Guide discs keep a 12.7 mm timing belt on its pulley, one at each side, 6,000 a year. The pulley's toothed body is 41.7 mm across; at its end face, the datum, a neck 33 mm across and 1.5 mm long takes the disc, and a lip is then rolled over it to 34.6 mm. The belt's back runs 22.5 mm from the axis. The belt has little side play and rubs lightly on the disc as it runs in.

The neck sets the thickness at 1.5 mm, and a simple dished ring in this number is press work. I choose 5052-H32 sheet, which forms without cracking.

At 48 mm across, the disc stands 1.5 mm above the belt's back, enough to catch a wandering belt. It is flat out to 40 mm, where it lies against the toothed body, and then flares away at 9°. The rim ends 0.6 mm further from the belt, so an incoming edge slides down the slope and does not climb a sharp corner.

The 33.25 mm bore drops over the neck with 0.25 mm of play. The rolled lip still covers at least 0.55 mm all round.

CAD program (build123d, mm):

```python
"""Pulley flange."""

import math
from build123d import *

PULLEY_NECK_D = 33
RIM_D, RIM_T, RIM_FLAT_D, RIM_FLARE, RIM_PLAY = 48, 1.5, 40, 9, 0.25


def tan(angle):
    return math.tan(math.radians(angle))


def half_section(points):
    """A turned outline from (radius, z) points; a third number rounds that corner."""
    with BuildSketch(Plane.XZ) as section:
        Polygon(*[p[:2] for p in points], align=None)
        for r, z, corner in (p for p in points if len(p) == 3):
            fillet(section.vertices().sort_by_distance((r, z, 0))[0], corner)
    return section.sketch


def rim_line(r, lift):
    """The pulley flange's face from radius r outward; lift is 0 on the belt's side."""
    knee = RIM_FLAT_D / 2 - lift * tan(RIM_FLARE / 2)
    return [(r, lift), (knee, lift), (RIM_D / 2, lift + (RIM_D / 2 - knee) * tan(RIM_FLARE))]


bore = (PULLEY_NECK_D + RIM_PLAY) / 2
with BuildPart() as flange:
    revolve(half_section(rim_line(bore, 0) + rim_line(bore, RIM_T)[::-1]), Axis.Z)

result = flange.part
```
